- Upright pin on which a belt idler turns; it is held at its lower end only.
- Below: an aluminium holder with an 8 mm H7 bore, 12 mm deep, with a 0.5 mm lead-in chamfer at its top. Heights are from the holder's top.
- Idler: 15 mm high over its inner rings, bore 6 mm, with a ball bearing at each end. Its middle must stand at 9.3 mm. The inner rings are 8.2 mm across at the faces; seals begin outside that, set back 0.3 mm from the faces.
- The idler must not lift off.
- A thin steel strip passes over at 21 mm.
- Side load: up to 345 N at the idler's middle, always toward the motor.
- One per actuator, 400 a year.

The bearings fix the pin at 6 mm, so strength has to come from the material. At the shoulder under the idler, 345 N x 7.5 mm bends it with 2,590 / 21.1 = 122 MPa. The sharp step raises that locally, and toughened 42CrMo4 leaves ample margin.

The lower end is 8.03 mm, a press fit 11 mm deep. A 10 mm flange stops it on the holder's top and sets the height without measuring. The chamfers of pin and bore leave 10 mm of the press seat bearing, and the tilting load presses the aluminium with about 43 MPa at the bore's mouth.

Right under the idler, a 10 mm flange would run close to the turning seal, so the last 0.6 mm below the idler is only 8 mm in diameter and touches the inner ring alone. Above the idler, a groove 4 mm in diameter takes an E-clip with 0.1 mm of play. The pin ends at 19.1 mm, under the strip.

It is turned from bar; pin and press seat are ground.

The model, in FreeCAD:

```python
"""Narrow idler axle."""

import FreeCAD as App
import Part
from FreeCAD import Vector

LEAD = 0.5  # lead-in chamfer of fits
SLIDE = 0.02
B686 = (6, 13, 5)

N_BASE_T = 9
N_BELT_Z = 30.3
N_FACE = 13
N_FLANGE_T = 1
N_HOLDER_T = 12
N_AXLE_D, N_AXLE_PRESS, N_AXLE_IN, N_AXLE_FLANGE, N_AXLE_FLANGE_T, N_AXLE_TIP = 8, 0.03, 11, 10, 1.2, 2.2
E_CLIP = (4, 0.75, 0.7, 9, 3.3)  # DIN 6799 4: groove, its width, clip, outside, gap
N_IDLER_W = N_FACE + 2 * N_FLANGE_T

N_AXLE_SHOULDER = N_BELT_Z - N_IDLER_W / 2 - N_BASE_T - N_HOLDER_T  # heights from the top of the holder
N_AXLE_CLIP = N_AXLE_SHOULDER + N_IDLER_W + 0.1
N_AXLE_TOP, N_PIN_R, N_PRESS_R = N_AXLE_CLIP + N_AXLE_TIP, (B686[0] - SLIDE / 2) / 2, (N_AXLE_D + N_AXLE_PRESS) / 2
N_AXLE_PROFILE = [(0, -N_AXLE_IN), (N_PRESS_R - LEAD, -N_AXLE_IN), (N_PRESS_R, LEAD - N_AXLE_IN), (N_PRESS_R, 0), (N_AXLE_FLANGE / 2, 0), (N_AXLE_FLANGE / 2, N_AXLE_FLANGE_T),
                  (N_AXLE_D / 2, N_AXLE_FLANGE_T), (N_AXLE_D / 2, N_AXLE_SHOULDER), (N_PIN_R, N_AXLE_SHOULDER),
                  (N_PIN_R, N_AXLE_CLIP), (E_CLIP[0] / 2, N_AXLE_CLIP), (E_CLIP[0] / 2, N_AXLE_CLIP + E_CLIP[1]), (N_PIN_R, N_AXLE_CLIP + E_CLIP[1]),
                  (N_PIN_R, N_AXLE_TOP - LEAD), (N_PIN_R - LEAD, N_AXLE_TOP), (0, N_AXLE_TOP)]


def make_narrow_idler_axle():
    """It is pressed into the holder up to its flange."""
    points = [Vector(x, 0, z) for x, z in N_AXLE_PROFILE]
    face = Part.Face(Part.makePolygon(points + points[:1]))
    return face.revolve(Vector(0, 0, 0), Vector(0, 0, 1), 360)


result = make_narrow_idler_axle()
Part.show(result)
```
